- One of the two stub axles on which a robot's foot pitches.
- Datum: the outer face of a fork arm, on the ankle's axis.
- The arm is 8 mm thick, with a 15 mm bore and four M3 threads on a 25 mm circle round it.
- 1 mm beyond the arm's inner face sits a ball bearing of 12 x 28 x 8 mm, already fixed in the swinging block. Nothing can support its inner ring from behind.
- The stub goes in from outside, last of all.
- Load: 2.6 kN across the axis at the bearing's middle, in both directions; it rocks through 70°.
- Bare and in view, indoors.
- 200 a year.

Pressing this stub home would drive the load through the balls, because nothing backs the inner ring. So the journal is 11.98 mm, slides in with 0.02 mm of room, and is set with retaining compound.

A shoulder 8.5 mm behind the flange stays 0.5 mm clear of the ring, and the journal stops 0.5 mm short of the bearing's far face. Behind it a 14.96 mm spigot fits the fork's bore and carries the load, so the screws only hold the stub in and keep it from tipping.

The ring lies 9 mm behind the flange. A shoulder at exactly 9 mm would leave no room for tolerance: if it came out 0.1 mm too long, the screws would push the ring inward and load the balls after all. Shoulder, fork, block and bearing seat can each be 0.1 mm out, 0.4 mm together, and the 0.5 mm takes that up. The compound alone holds the ring along the axis, so the screws are tightened before it sets.

The load acts 4.5 mm from the shoulder: 2,600 N x 4.5 mm / 170 mm³ = 69 MPa at the journal's root. Stainless 303 bears that, turns cleanly from bar and needs no coating that would eat up the 0.02 mm.

The flange is 32 mm across, enough for button heads on the 25 mm circle, and 3 mm thick.

The model, in CadQuery:

```python
"""Ankle pivot. Its journal slides into the bearing and is set with retaining compound: no anvil reaches behind a ring that sits in the swinging block."""

import cadquery as cq

CLEARANCE = {1.6: 1.8, 2: 2.2, 2.5: 2.8, 2.9: 3.4, 3: 3.4, 4: 4.5, 5: 5.5, 6: 6.6, 8: 9}
PLAY = 0.04  # off every pilot
BOND = 0.02  # for retaining compound in a seat
LEAD_IN = 0.3
RING_ROOM = 0.5  # between shoulder and inner ring, so that the screws never push the ring

FORK_OUT = 49
ANKLE_BEARING = (12, 28, 8)
CROSS_HALF = 40

ring, flange = CROSS_HALF - FORK_OUT, 3  # ring: the bearing's outer face
shoulder, end, journal = ring + RING_ROOM, ring - ANKLE_BEARING[2] + 0.5, ANKLE_BEARING[0] - BOND

pivot = (
    cq.Workplane("XY")
    .circle(32 / 2)
    .extrude(flange)
    .faces(">Z")
    .edges()
    .chamfer(0.5)
    .faces("<Z")
    .workplane()
    .circle((15 - PLAY) / 2)
    .extrude(-shoulder)
    .faces("<Z")
    .edges()
    .chamfer(LEAD_IN)
    .faces("<Z")
    .workplane()
    .circle(journal / 2)
    .extrude(shoulder - end)
    .faces("<Z")
    .edges()
    .chamfer(0.5)
    .faces(">Z")
    .workplane()
    .polarArray(25 / 2, 45, 360, 4)
    .hole(CLEARANCE[3])
)

result = pivot
```
